A 1.59 mm capillary has to be sealed against the flat floor of a valve port, without turning, by a part less than 5.2 mm across that also grips the tube. Taking the floor as datum, the tightened screw behind it ends at 3.4 mm; inside the screw a 3.5 mm bore runs to 3.9 mm, and a seat then narrows at 17 degrees a side to 2.0 mm across at 6.3 mm. The screw pushes with about 210 N, and the liquid is dilute nitric acid at 3 bar and 5 to 60 °C. The shop makes 3,000 a year and has no budget for a dedicated tool for this part.

With no tool to pay for, a plain round part turned from rod is the answer. PEEK withstands dilute acid and carries the thrust.

The head is 5.1 mm across and 3.2 mm long, which keeps it 0.2 mm clear of the screw's end, so all the thrust goes through the nose. With 0.3 mm chamfers its face is 4.5 mm across. The 210 N then gives about 15 MPa on 13.9 mm², far above the liquid's 0.3 MPa.

A 3.3 mm neck enters the screw's bore, and a cone of 12 degrees a side follows, 1.7 mm long. It is slimmer than the 17 degree seat, so the seat touches only the tip and bends it inward. The bore is turned plain at 1.6 mm to slip on the tube. The first tightening closes the last half millimetre or so to 1.55 mm, 0.04 mm tight on the tube, and the part stays on it.

The part in build123d (millimetres):

```python
"""Ferrule. As crimped: it is turned with a plain bore, slips on the tube, and is closed on it by its own screw in a dummy port.

z = 0 at the sealing face, which lands on the port's floor; the nose points to -z, so the brief's distances from the floor are negative here.
"""

from math import radians, tan
from build123d import *

FERRULE_D, FERRULE_T, FERRULE_CHAMFER = 5.1, 3.2, 0.3
NECK_D, NECK_L = 3.3, 0.7
FERRULE_BORE, FERRULE_LEAD_IN = 1.6, 0.1  # slips on 1/16 inch tube
CONE_L, CONE_ANGLE = 1.7, 12
BITE_D, BITE_L, BITE_RUN = 1.55, 0.5, 1  # the screw's seat closes this much of the nose on the tube
FERRULE_L = FERRULE_T + NECK_L + CONE_L


def slope(length, angle):
    return length * tan(radians(angle))


CONE_TIP_R = NECK_D / 2 - slope(CONE_L, CONE_ANGLE)
CLOSED = (FERRULE_BORE - BITE_D) / 2

bore_r, tip = FERRULE_BORE / 2, -FERRULE_L
with BuildPart() as ferrule:
    with BuildSketch(Plane.XZ) as profile:
        Polygon((bore_r, 0), (bore_r, tip + BITE_RUN), (BITE_D / 2, tip + BITE_L), (BITE_D / 2, tip + FERRULE_LEAD_IN),
                (BITE_D / 2 + FERRULE_LEAD_IN, tip), (CONE_TIP_R - CLOSED, tip),
                (CONE_TIP_R + slope(BITE_RUN, CONE_ANGLE), tip + BITE_RUN), (NECK_D / 2, tip + CONE_L),
                (NECK_D / 2, -FERRULE_T), (FERRULE_D / 2, -FERRULE_T), (FERRULE_D / 2, 0), align=None)
        chamfer(profile.vertices().group_by(Axis.X)[-1], FERRULE_CHAMFER)
    revolve(axis=Axis.Z)

result = ferrule.part
```
